- Turns with a toy kitten's hip shaft and works a rod that moves the left foreleg.
- Datum: shaft axis, distances outward from the toy's middle plane.
- Shaft: steel hexagon, 4 mm across flats, one corner forward when the toy stands.
- Gearbox: ABS wall with an 8.65 mm bore; outer face at 11.3 mm. The crank supports the shaft here.
- Inboard, a sleeve ends at 8.6 mm and pushes outward with up to 34 N. Outboard, a 7 mm clip on the shaft starts at 14.6 mm and takes that thrust.
- Rod: 1.8 mm wire. Its end lies parallel to the shaft, 6 mm from it and 5° above forward, and reaches in to 12.1 mm. The long run is centred at 15.5 mm, after a bend of 1.8 mm radius. A rib of the toy's body, 0.5 mm outside the long run, keeps the rod in the crank.
- Rod force: up to 40 N. Swing: 103°.
- 100,000 a year.

Three jobs meet here: crank, shaft bearing and thrust piece. One acetal moulding does all three, since acetal slides on the ABS wall and holds a close hexagon.

The hub, 8.3 to 8.4 mm across, runs in the gearbox bore and meets the sleeve at 8.6 mm. Outside the wall, with 0.3 mm of gap, the arm is 2.9 mm thick. A raised ring of 0.1 mm bears on the clip, which turns with the crank; the arm stays that much lower to clear the rod's long run.

The hexagonal bore is 4.06 mm across flats at its outer end and widens inward for draft, which gives a push fit with 0.06 mm of play where it is tightest.

The rod's hole is 2 mm, with a countersink 0.6 mm deep that clears the bend. That leaves 1.6 mm of straight wire in the hole: 40 N / (1.6 x 1.8) = 14 MPa. With the rod 0.5 mm further out, against its rib, 1.3 mm stays in: 40 N / (1.3 x 1.8) = 17 MPa. The 5 mm wide end leaves 1.5 mm of wall round it.

The model, in build123d:

```python
"""Hip crank, on the toy's left; its hub turns in the gearbox.

The origin is on the shaft's axis in the toy's middle plane: x forward, y up, and outward is -z."""

from math import cos, radians, sin, tan
from build123d import *

DRAFT = 0.75
PIN_DRAFT = 0.6
CRANK_R = 6
CRANK_WAY = 5
ROD_D = 1.8
ROD_Z = 15.5
ROD_BOSS = 5
ROD_PLAY = 0.2
HEX = 4
BOX_Z = -2.5
BOX_HALF = 10.15
BOX_WALL = 1.4
CLIP_Z = 14.6
SLEEVE_D = 8.4
SLEEVE_END = -8.6
SEAT_D = 7
SECOND_DEEP = {-1: 7.4, 1: BOX_HALF}
LOW = (Align.CENTER, Align.CENTER, Align.MIN)
CUT = Mode.SUBTRACT


def polar(r, angle, about=(0, 0)):
    return about[0] + r * cos(radians(angle)), about[1] + r * sin(radians(angle))


CRANK = polar(CRANK_R, CRANK_WAY)


def post(at, foot, tip, d, mode=Mode.ADD, draft=DRAFT):
    """A round boss or hole along z, d across at its tip and wider toward its foot."""
    wide = d / 2 + abs(foot - tip) * tan(radians(draft))
    with Locations((*at, min(foot, tip))):
        Cone(*((wide, d / 2) if foot < tip else (d / 2, wide)), abs(foot - tip), align=LOW, mode=mode)


def pin(at, start, end, d, mode=Mode.ADD):
    """A short peg, seat or pin hole, without draft."""
    with Locations((*at, min(start, end))):
        Cylinder(d / 2, abs(end - start), align=LOW, mode=mode)


def rod_hole(at, mouth, end):
    """Takes one end of a push rod; its countersink clears the rod's bend."""
    r = (ROD_D + ROD_PLAY) / 2
    pin(at, mouth, end, 2 * r, CUT)
    with Locations(Plane((*at, mouth), z_dir=(0, 0, end - mouth))):
        Cone(r + 0.6, r, 0.6, align=LOW, mode=CUT)


def taper(shape, at, foot, tip, angle=0, mode=Mode.ADD, draft=DRAFT):
    """A drafted prism along z; shape(grown) draws its section."""
    ends = []
    for z, grown in ((foot, 2 * abs(foot - tip) * tan(radians(draft))), (tip, 0)):
        with BuildSketch(mode=Mode.PRIVATE) as section:
            shape(grown)
        ends.append(Location((*at, z), (0, 0, angle)) * section.face())
    loft(ends, ruled=True, mode=mode)


def hexagon(across):
    RegularPolygon(across / 2, 6, major_radius=False)


def hex_hole(start, end, draft=0):
    """A push fit on the cross shaft; with draft it is wider at its start."""
    taper(lambda grown: hexagon(HEX + 0.06 + grown), (0, 0), start, end, mode=CUT, draft=draft)


CRANK_Z = (BOX_Z - SECOND_DEEP[-1] - BOX_WALL - 0.3, ROD_D / 2 + 0.1 - ROD_Z)

with BuildPart() as crank:
    with BuildSketch(Plane.XY.offset(CRANK_Z[1]).rotated((0, 0, CRANK_WAY))):
        Circle(SLEEVE_D / 2 + 0.6)
        SlotCenterPoint((CRANK_R / 2, 0), (CRANK_R, 0), ROD_BOSS)
    extrude(amount=CRANK_Z[0] - CRANK_Z[1])
    post((0, 0), CRANK_Z[0], SLEEVE_END, SLEEVE_D - 0.08)
    pin((0, 0), CRANK_Z[1], -CLIP_Z, SEAT_D)
    hex_hole(SLEEVE_END, -CLIP_Z, PIN_DRAFT)
    rod_hole(CRANK, *CRANK_Z[::-1])

result = crank.part
```
